- Needed: 8,000 a year, for indoor robots.
- A fork whose joint axis is offset from its mounting. It serves as shoulder yoke and as the upper half of a shin.
- Datum: centre of the mounting face, which has an 8 mm bore and four M3 holes on a 14 mm circle. The joint's axis is 30 mm out from that face and 20 mm to one side, parallel to it.
- Between the fork's arms: 51.5 mm from horn face to bearing flange, plus 0.5 mm of play. The horn has four M3 threads on a 14 mm circle; the bearing is 8 mm outside and must slide.
- The servo carrier inside turns a corner of 23 mm radius past the mounting. Screw heads there are 2.4 mm high.
- The servo stalls at 1.47 N m.

The offset could come from a straight fork on an angled block, but that is a second piece. Here the arms themselves lean: they rise from the base and turn 45 degrees toward the axis.

The turn must not reach the bends, or the arms would fold on a crooked line. The outer bend radius ends 4 mm up. The inner edge turns at 4.8 mm, and the outer edge starts its 20 mm curve at about 7 mm, so both bends stay square and the full 25 mm wide.

The base's inner face is 28 mm from the axis. Less the screw heads, the 23 mm corner still has more than 2 mm. Both arms have a reamed 8.02 mm seat and horn holes, the latter turned 45 degrees to lie along the arm.

The material is 2 mm 5052-H32. Stall torque twists the base with about 51 MPa of shear beside its end hole (3 x 1,470 / (21.8 x 4)). The blanks nest in the strip of a progressive die.

The part in FreeCAD (millimetres):

```python
"""Slanted U."""

import FreeCAD as App
import Part
from FreeCAD import Vector
import math

T = 2
BEND_R = 2  # one thickness, so that 5052-H32 bends without cracks
BEND_OUT = BEND_R + T
STRAP = 25  # width of the base and of the arms
BORE = 8
BOLT_CIRCLE = 14
M3_HOLE = 3.2
U_SPAN = 56
U_BASE_HOLES = 18.6
LONG_U = 52
SLANTED_U = 30
SLANT_OFFSET = 20
SLANT_ANGLE = 45
SLANT_R = 20
SLANT_HOLE = 18  # from the axis
BEARING_SEAT = 8.02  # reamed, a slip fit
SEAT_LEAD_IN = 0.3  # on the arms' inner faces


def ring(x, y, d=M3_HOLE, start=0):
    return [(x + BOLT_CIRCLE / 2 * math.cos(math.radians(a)), y + BOLT_CIRCLE / 2 * math.sin(math.radians(a)), d) for a in range(start, start + 360, 90)]


def pattern(x, y, start=0, bore=BORE):
    return [(x, y, bore), *ring(x, y, start=start)]


SLANT = Vector(math.sin(math.radians(SLANT_ANGLE)), 0, math.cos(math.radians(SLANT_ANGLE)))
SLANTED_ARM_HOLES = pattern(SLANT_OFFSET, SLANTED_U, SLANT_ANGLE, BEARING_SEAT) + [(SLANT_OFFSET - SLANT_HOLE * SLANT.x, SLANTED_U - SLANT_HOLE * SLANT.z, M3_HOLE)]
U_HOLES = pattern(0, 0) + [(0, k * U_BASE_HOLES, M3_HOLE) for k in (-1, 1)]


def slant_corner(edge):
    """Height at which the slanted arm's edge (-1 outer, 1 inner) leaves the base's width, before the outer corner is rounded."""
    return SLANTED_U - SLANT_OFFSET / math.tan(math.radians(SLANT_ANGLE)) - edge * STRAP / 2 * math.tan(math.radians(SLANT_ANGLE / 2))


def slanted_leg(y):
    """Outline of the arms and the base, seen along y."""
    axis = Vector(SLANT_OFFSET, y, SLANTED_U)
    across = Vector(SLANT.z, 0, -SLANT.x) * (STRAP / 2)
    half = math.radians(SLANT_ANGLE / 2)

    # rounded outer corner
    corner = Vector(-STRAP / 2, y, slant_corner(-1))
    setback = SLANT_R * math.tan(half)
    bend_start = corner - Vector(0, 0, setback)
    bend_end = corner + SLANT * setback
    bend_mid = bend_start + Vector(SLANT_R * (1 - math.cos(half)), 0, SLANT_R * math.sin(half))

    points = [
        axis + across,
        Vector(STRAP / 2, y, slant_corner(1)),
        Vector(STRAP / 2, y, 0),
        Vector(-STRAP / 2, y, 0),
        bend_start,
    ]
    edges = [Part.LineSegment(a, b).toShape() for a, b in zip(points, points[1:])]
    edges += [
        Part.Arc(bend_start, bend_mid, bend_end).toShape(),
        Part.LineSegment(bend_end, axis - across).toShape(),
        Part.Arc(axis - across, axis + SLANT * (STRAP / 2), axis + across).toShape(),
    ]
    return Part.Face(Part.Wire(edges))


def bent_block(y, z, radius):
    """Block between -y and y, from z up, with its two lower edges along x rounded."""
    block = Part.makeBox(2 * U_SPAN, 2 * y, LONG_U + STRAP - z, Vector(-U_SPAN, -y, z))
    lower = [e for e in block.Edges if abs(e.CenterOfMass.z - z) < 0.01 and abs(e.CenterOfMass.y) > y - 0.01]
    return block.makeFillet(radius, lower)


leg = slanted_leg(-U_SPAN).extrude(Vector(0, 2 * U_SPAN, 0))
leg_holes = SLANTED_ARM_HOLES

bracket = bent_block(U_SPAN / 2, 0, BEND_OUT).cut(bent_block(U_SPAN / 2 - T, T, BEND_R))
bracket = bracket.common(leg)

for x, z, d in leg_holes:
    bracket = bracket.cut(Part.makeCylinder(d / 2, 2 * U_SPAN, Vector(x, -U_SPAN, z), Vector(0, 1, 0)))
for x, y, d in U_HOLES:
    bracket = bracket.cut(Part.makeCylinder(d / 2, T, Vector(x, y, 0)))

x, z, _ = leg_holes[0]
sink_r = BEARING_SEAT / 2 + SEAT_LEAD_IN
for k in (-1, 1):
    bracket = bracket.cut(Part.makeCone(sink_r, sink_r - T, T, Vector(x, k * (U_SPAN / 2 - T), z), Vector(0, k, 0)))

result = bracket.removeSplitter()
Part.show(result)
```
